Halve the speed of a lift motor onto an 8 mm cross shaft. The motor's pinion has 20 teeth, module 1.5, 20° pressure angle, and its axis is 45 mm from the shaft's.

Distances run along the shaft from the face of the bracket plate. A bush flange ends at 1.0 mm. The pinion's teeth run from 2.7 to 11.7. A cover lies from 13.2 to 16.4, with a 20 mm hole round the shaft; inside it there is a 33 mm radius for the teeth. The shaft's 3 mm cross pin, 16 mm long, is at 15.2 mm. Your part also keeps the bracket from sliding toward it along the shaft, with 0.4 mm of play to the bush. A finger pinned to the shaft behind the plate keeps it from sliding the other way.

Your part carries a 5 mm dowel, 14 mm long, on a 22 mm radius drawn at right angles to the cross pin. The dowel reaches into the plate as an end stop. Peak torque at the shaft is 6.6 N m, over an 81° swing. Ten a year.

The ratio and the 45 mm centre distance give 40 teeth. The blank is turned from 7075 aluminium and hobbed, which needs no special tool at module 1.5. It is then anodised black.

The teeth are 8 mm wide, 1 mm less than the pinion's, so they stay covered along the shaft. The tooth force is 6.6 N m / 30 mm = 220 N. With a form factor of 0.39, the root sees 220 / (8 × 1.5 × 0.39) = 47 N/mm², well within this alloy.

An 18 mm hub, 8 mm long, passes through the cover's 20 mm hole and takes the cross pin, whose 16 mm stay inside the hub. On the other side a 14 mm boss, 1.8 mm long, stops 0.4 mm short of the bush.

The dowel is pressed into a 5 mm hole at 22 mm radius. That leaves 3.6 mm of metal to the tooth roots. At the stop it takes 6.6 N m / 22 mm = 300 N.

The model, in FreeCAD:

```python
"""Lift gear. The hub's free end lies on z = 0, 19.2 mm from the bracket plate's face, and z runs toward the plate."""

import math
import FreeCAD as App
import Part
from FreeCAD import Vector


def cos(degrees):
    return math.cos(math.radians(degrees))


PIN_D = 3  # spring pins ISO 8752
END_PLAY = 0.4
SHAFT_D = 8
BUSH_FLANGE_T = 1
MODULE = 1.5
GEAR_TEETH = 40
BACKLASH = 0.15
GEAR_HUB_D, GEAR_HUB_L, GEAR_BOSS_D, GEAR_FACE, PINION_FACE = 18, 8, 14, 8, 9
STOP_D = 5
STOP_R = 22
BRACKET_X = -12
BRACKET_T = 3
PINION_HUB_L = 2.7
PINION_X = BRACKET_X + BRACKET_T + PINION_HUB_L
GEAR_X = PINION_X + (PINION_FACE - GEAR_FACE) / 2
GEAR_BOSS_L = GEAR_X - BRACKET_X - BRACKET_T - BUSH_FLANGE_T - END_PLAY


def cross_hole(part, z, d):
    """A hole along y through the part being built."""
    return part.cut(Part.makeCylinder(d / 2, 100, Vector(0, -50, z), Vector(0, 1, 0)))


def gear_outline(teeth):
    """Involute teeth of 20 degrees, the first on +x."""
    pitch = MODULE * teeth / 2
    base, tip, root = pitch * cos(20), pitch + MODULE, pitch - 1.25 * MODULE
    first = max(base, root)

    def flank(radius):
        roll = math.acos(base / radius)
        return (math.pi * MODULE - 2 * BACKLASH) / (4 * pitch) + math.tan(math.radians(20)) - math.radians(20) - math.tan(roll) + roll

    def point(radius, angle):
        return Vector(radius * math.cos(angle), radius * math.sin(angle), 0)

    radii = (first, (2 * first + tip) / 3 - 0.2, tip)
    curves = []
    for k in range(teeth):
        a, step = 2 * math.pi * k / teeth, 2 * math.pi / teeth
        if root < first:
            curves.append(Part.LineSegment(point(root, a - flank(first)), point(first, a - flank(first))))
        curves.append(Part.Arc(*[point(r, a - flank(r)) for r in radii]))
        curves.append(Part.Arc(point(tip, a - flank(tip)), point(tip, a), point(tip, a + flank(tip))))
        curves.append(Part.Arc(*[point(r, a + flank(r)) for r in reversed(radii)]))
        if root < first:
            curves.append(Part.LineSegment(point(first, a + flank(first)), point(root, a + flank(first))))
        curves.append(Part.Arc(point(root, a + flank(first)), point(root, a + step / 2), point(root, a + step - flank(first))))
    return Part.Face(Part.Wire([c.toShape() for c in curves]))


hub = Part.makeCylinder(GEAR_HUB_D / 2, GEAR_HUB_L)
toothed = gear_outline(GEAR_TEETH).translated(Vector(0, 0, GEAR_HUB_L)).extrude(Vector(0, 0, GEAR_FACE))
# with the finger it places the bracket along the shaft
boss = Part.makeCylinder(GEAR_BOSS_D / 2, GEAR_BOSS_L, Vector(0, 0, GEAR_HUB_L + GEAR_FACE))
gear = hub.fuse(toothed).fuse(boss).removeSplitter()
gear = gear.cut(Part.makeCylinder(SHAFT_D / 2, 100, Vector(0, 0, -50)))
gear = gear.cut(Part.makeCylinder(STOP_D / 2, 100, Vector(STOP_R, 0, -50)))
gear = cross_hole(gear, GEAR_HUB_L / 2, PIN_D)

result = gear
Part.show(result)
```
